Cable sleeves on a robot arm are held down by bent steel saddles. Something soft has to sit between saddle and sleeve.

Datum: the flat seat under the saddle.
- The saddle's inside is 86 mm wide at the seat, 52 mm at the top and 68 mm high. It is made of 2 mm sheet and is 44 mm long along the sleeve.
- The sleeve is 64 mm in diameter, its axis 34 mm above the seat. In some places a 63 mm rubber cable star takes its position.
- The sleeve is already laid and can't be threaded through from its end.
- It bends and tugs at every move, but must not slip or rub on the sheet's edges.
- Grease and damp are present.
- Yearly need: 2,100.

NBR grips the sleeve and withstands grease. The section is thick and uneven, with lips at both ends, so it is compression-moulded rather than cut from sheet.

The outside follows the saddle but stands 0.6 mm higher, so tightening the saddle presses the liner down. The bore is 62 mm, which squeezes the 64 mm sleeve by 2 mm and the 63 mm star by 1 mm. At the thinnest place, beside the bore, about 2.6 mm of rubber remains.

A 2 mm slit through the foot lets the liner open and slip over a sleeve that is already in place. Once the saddle is down, the slit lies against the seat and can't open.

The liner is 48 mm long. At each end a lip 2 mm thick stands out by the thickness of the sheet. The two lips hold the 44 mm saddle between them, so the liner can't creep out, and they cover the cut edges.

The model, in CadQuery:

```python
"""Saddle liner, drawn standing on its end: the seat is the plane y = 0, up is +y, and the sleeve runs along z. It opens at its slit. The saddle presses it down by 0.6 on to the sleeve; its lips hold it in the saddle and cover the sheet's edges."""

import math
import cadquery as cq

SLEEVE_D = 64
SHEET = 2
SADDLE_H = SLEEVE_D + 4
SADDLE_L = 44
LINER_BORE = SLEEVE_D - 2


def prism(points, z0, z1, r):
    """Extrudes the outline through points from z0 to z1, its corners rounded by r."""
    return (
        cq.Workplane("XY", origin=(0, 0, z0))
        .polyline(points)
        .close()
        .extrude(z1 - z0)
        .edges("|Z")
        .fillet(r)
    )


SADDLE_ARCH = [(-43, 0), (-26, SADDLE_H), (26, SADDLE_H), (43, 0)]
LINER_LIP, LINER_SLIT = 2, 2
LINER_L = SADDLE_L + 2 * LINER_LIP

arch = [(u, v + 0.6 * bool(v)) for u, v in SADDLE_ARCH]
lip = [(u + math.copysign(SHEET, u), v + SHEET * bool(v)) for u, v in SADDLE_ARCH]

part = prism(arch, 0, LINER_L, 3)
for z in (0, LINER_L - LINER_LIP):
    part = part.union(prism(lip, z, z + LINER_LIP, 3))

bore = cq.Workplane("XY").center(0, SADDLE_H / 2).circle(LINER_BORE / 2).extrude(LINER_L)
slit = cq.Workplane("XY").rect(LINER_SLIT, 10).extrude(LINER_L)

result = part.cut(bore).cut(slit)
```
